Seven strings come up through a guitar's body and turn toward the neck over sliding saddles. This piece carries the saddles. Datum: the middle string hole, on the body's flat face; x to the neck, y to the bass side.

- String holes: seven, 10.8 mm apart along y; strings up to 1.5 mm.
- Load: 76 N a string, forwards and downwards; 532 N each way in all.
- Saddles: 10.6 mm wide, one to each string, moving between x −9 and 20. Each stands on two set screws.
- Each saddle is drawn back by an M2.5 × 25 screw with a 5 mm head, 3.15 mm to the bass side of its string and 7.8 to 9.3 mm up. A spring, 10 to 19 mm long as fitted, pushes it forward.
- Body face flat to y ±50; a pickup's pocket starts at x 41.
- It must touch a bare earth wire at (16, −26).
- Sweat; palm rests on it; 2,000 a year.

A tray with a floor, two sides and a rear wall does the job, and zinc die casting makes it in one shot with little to machine. The front is open, so the saddles can come forward.

The rear wall stands at x −22.5 and is 3.5 mm thick at its foot, which leaves the spring its 10 mm with the saddle fully back. Its 2.9 mm holes for the length screws are drilled after casting, each at its own height. The floor is 2.5 mm and the sides 2.6 mm, with 1 to 2° of draft. The sides fall from 12.5 mm at the back to 7 mm at the front, under the player's palm. Left square, their top edges and the rear wall's would chafe it, so they have 0.5 mm radii. That leaves the rear wall flat up to 12 mm, and the length screws' heads reach 11.8 mm.

The strings press the base down but also drag it forwards. Three countersunk 3 mm wood screws hold it, one in the tray and two in side wings that reach y ±48.5. Without friction each would carry 177 N.

The 3 mm string holes have 1 mm radii on top, where the strings bend. Copper and black nickel plating protects the zinc and conducts to the earth wire.

CAD program (FreeCAD, mm):

```python
"""Bridge base."""

from math import cos, radians, sqrt, tan

import FreeCAD as App
import Part
from FreeCAD import Vector

SCALE, NUT_X = 648, 782
GAUGES = [1.5, 1.17, 0.91, 0.66, 0.43, 0.33, 0.25]
STRINGS = range(len(GAUGES))
BRIDGE_PITCH = 10.8
BRIDGE_Y = [(3 - i) * BRIDGE_PITCH for i in STRINGS]
SADDLE_ACTION = 4.6
THICK = 44
STRING_X, STRING_HOLE = 119, 3
GLUE_Z, BOARD_T, BOARD_R = 45, 6, 400  # the neck's face, the fretboard's thickness and radius
BRIDGE_X, BRIDGE_FLOOR, BRIDGE_WALL = (96.5, 141), 2.5, (3.5, 2.6)  # rear and side walls
BRIDGE_W, BRIDGE_H, BRIDGE_FRONT_H = 82, 12.5, 7  # heights
WING, WING_H = [(102, 48.5), (116, 48.5), (141, 45.5)], 4.5
BRIDGE_SCREWS = [(106.5, 44.5), (106.5, -44.5), (107, 0)]
SETBACK = [6.5, 5, 3.5, 2, 3.5, 2, 0.5]  # of each saddle's crest, behind the scale's end
GROOVE_FLANK = 40
STRING_SEAT = [d / 2 / cos(radians(GROOVE_FLANK)) for d in GAUGES]  # from the vee's root to the string's axis
LENGTH_SCREW_AT = (3.15, -2.25)
LENGTH_HOLE = 2.9
DRAFT = 2


def board_z(y):
    return GLUE_Z + BOARD_T - BOARD_R + sqrt(BOARD_R**2 - y**2)


STRING_HOLES = [(STRING_X, y) for y in BRIDGE_Y]
SADDLES = [(NUT_X - SCALE - back, y, board_z(y) + SADDLE_ACTION + d / 2 - seat) for back, y, d, seat in zip(SETBACK, BRIDGE_Y, GAUGES, STRING_SEAT)]
LENGTH_SCREWS = [(y + LENGTH_SCREW_AT[0], z + LENGTH_SCREW_AT[1]) for _, y, z in SADDLES]  # y, and z from the body's back


def rectangle(x0, x1, width):
    return [(x0, -width / 2), (x1, -width / 2), (x1, width / 2), (x0, width / 2)]


def drafted(corners, radius, z, height, draft):
    """A drafted prism on a convex, counterclockwise polygon with rounded corners."""
    points = [Vector(x, y, 0) for x, y in corners]
    count = len(points)
    normals = []
    for i in range(count):
        side = points[(i + 1) % count] - points[i]
        normal = Vector(side.y, -side.x, 0)
        normal.normalize()
        normals.append(normal)

    # the corners' arcs keep their centres from bottom to top
    sections = []
    for level, r in [(z, radius), (z + height, radius - height * tan(radians(draft)))]:
        arcs = []
        for i in range(count):
            before, after = normals[i - 1], normals[i]
            centre = points[i] - (before + after) * (radius / (1 + before.dot(after))) + Vector(0, 0, level)
            middle = before + after
            middle.normalize()
            arcs.append((centre + before * r, centre + middle * r, centre + after * r))
        edges = []
        for i in range(count):
            edges.append(Part.Arc(*arcs[i]).toShape())
            edges.append(Part.LineSegment(arcs[i][2], arcs[(i + 1) % count][0]).toShape())
        sections.append(Part.Wire(edges))
    return Part.makeLoft(sections, True, True)


def bridge_casting():
    """The datum, the middle string hole on the body's face, is at (119, 0, 0) here."""
    (rear, front), (rear_wall, side_wall) = BRIDGE_X, BRIDGE_WALL

    outline = [(x, -y) for x, y in WING] + WING[::-1]
    wings = drafted(outline, 2, 0, WING_H, DRAFT)

    # the corners' radius leaves the sides' front ends room for the palm's radii
    base = drafted(rectangle(rear, front, BRIDGE_W), 1.5, 0, BRIDGE_H, DRAFT / 2)
    bend = Vector(rear + 2 * rear_wall, 0, BRIDGE_H)
    triangle = Part.makePolygon([
        Vector(bend.x, -BRIDGE_W, BRIDGE_H),
        Vector(front, -BRIDGE_W, BRIDGE_FRONT_H),
        Vector(front, -BRIDGE_W, BRIDGE_H),
        Vector(bend.x, -BRIDGE_W, BRIDGE_H),
    ])
    slope = Part.Face(triangle).extrude(Vector(0, 2 * BRIDGE_W, 0))
    base = base.cut(slope)
    bend_edge = min(base.Edges, key=lambda e: e.CenterOfMass.distanceToPoint(bend))
    base = base.makeFillet(10, [bend_edge])  # eased, so that the palm's radii run on over it
    base = base.fuse(wings).removeSplitter()

    pocket = rectangle(rear + rear_wall, front + rear_wall, BRIDGE_W - 2 * side_wall)
    tray = drafted(pocket, 0.8, BRIDGE_FLOOR, BRIDGE_H, -DRAFT)
    tray = tray.makeFillet(0.5, [e for e in tray.Edges if e.CenterOfMass.z < BRIDGE_FLOOR + 0.01])
    base = base.cut(tray)
    rims = [e for e in base.Edges if e.CenterOfMass.z > BRIDGE_H - 0.01 and e.CenterOfMass.x < rear + rear_wall]
    base = base.makeFillet(0.5, rims)  # for the palm; from the rear wall's top these radii run on along the sides

    base = base.cut([Part.makeCylinder(STRING_HOLE / 2, BRIDGE_FLOOR, Vector(x, y, 0)) for x, y in STRING_HOLES])
    rims = [
        e
        for e in base.Edges
        if isinstance(e.Curve, Part.Circle)
        and abs(e.CenterOfMass.x - STRING_X) < 0.01
        and abs(e.CenterOfMass.z - BRIDGE_FLOOR) < 0.01
    ]
    base = base.makeFillet(1, rims)  # the strings bend over these rims

    down = Vector(0, 0, -1)
    screws = []
    for x, y in BRIDGE_SCREWS:
        seat = Vector(x, y, BRIDGE_FLOOR)
        screws.append(Part.makeCone(3, 3.2, WING_H, seat))
        screws.append(Part.makeCone(3, 0, 3, seat, down))
        screws.append(Part.makeCylinder(1.65, BRIDGE_FLOOR + 1, seat, down))
    base = base.cut(screws).removeSplitter()

    roots = [e for e in base.Edges if abs(e.CenterOfMass.z - WING_H) < 0.01 and abs(e.CenterOfMass.y) < BRIDGE_W / 2]
    return base.makeFillet(0.5, roots)


length_holes = [
    Part.makeCylinder(LENGTH_HOLE / 2, BRIDGE_WALL[0] + 1, Vector(BRIDGE_X[0], y, z - THICK), Vector(1, 0, 0))
    for y, z in LENGTH_SCREWS
]

result = bridge_casting().cut(length_holes)
Part.show(result)
```
